Background: a robot mower's plastic cutting disc hangs under its motor, and this part joins the two.

- Datum: the disc's upper face, on the motor's axis; heights are upward.
- Motor shaft: 8 mm, ending at −2 mm, with a flat 0.5 mm deep from 1 to 9 mm. The motor's pilot begins at 18 mm.
- Disc: 2.5 mm thick at its centre, bore 12.2 mm, three clearance holes for M4 × 8 screws on a 24 mm circle.
- A shield is fitted afterwards over this part, through a 35 mm hole.
- 2,850 rpm; 0.16 N·m steady, 0.4 N·m peak, with blows when a blade meets a stone.
- The disc must run true, come off from below and go back on without touching the motor shaft.
- Wet grass and hose water.

Running true matters most, so bore, disc face and spigot are turned in one chucking. Aluminium 6061 cuts fast, stands the wet and holds a thread.

The bore runs the full 17.5 mm, over two shaft diameters, which keeps the disc from wobbling. A 16 mm neck gives that length and ends 3 mm short of the motor's pilot. The 34 mm flange is as wide as the shield's hole allows with half a millimetre to spare a side, and gives the plastic disc a broad seat. A 12 mm spigot centres the disc, so its screws only clamp.

The flange is 7 mm thick for its threads. Each M4 screw gets 5.5 mm of them beyond the disc. A radial M4 set screw in the flange's middle bears on the shaft's flat, midway between two disc screws. At the shaft's surface the peak torque is 0.4 / 0.004 = 100 N.

CAD program (CadQuery, mm):

```python
"""Disc hub. Its axis is z, upward; the disc's upper face, from which the brief measures, lies at z = 47 (HUB_FOOT)."""

import cadquery as cq

SKIN = 2.5  # the disc's thickness at its centre, and so the spigot's length
SPINDLE_D = 8
HUB_D, HUB_FOOT, HUB_FLANGE, HUB_NECK, HUB_TOP, HUB_SPIGOT, HUB_PCD = 34, 47, 7, 16, 62, 12, 24


def hub_profile():
    flange = HUB_FOOT + HUB_FLANGE
    return [(HUB_NECK / 2, HUB_TOP), (HUB_NECK / 2, flange), (HUB_D / 2, flange), (HUB_D / 2, HUB_FOOT),
            (HUB_SPIGOT / 2, HUB_FOOT), (HUB_SPIGOT / 2, HUB_FOOT - SKIN + 0.8), (HUB_SPIGOT / 2 - 0.8, HUB_FOOT - SKIN)]


hub = (
    cq.Workplane("XZ")
    .polyline([(SPINDLE_D / 2, HUB_TOP), *hub_profile(), (SPINDLE_D / 2, HUB_FOOT - SKIN)])
    .close()
    .revolve(360, (0, 0), (0, 1))
)
flange_holes = (
    cq.Workplane("XY", origin=(0, 0, HUB_FOOT))
    .polarArray(HUB_PCD / 2, 0, 360, 3)
    .circle(4 / 2)
    .extrude(HUB_FLANGE)
)
radial_hole = (
    cq.Workplane("YZ")
    .center(0, HUB_FOOT + HUB_FLANGE / 2)
    .circle(4 / 2)
    .extrude(-HUB_D)
)

result = hub.cut(flange_holes).cut(radial_hole)
```
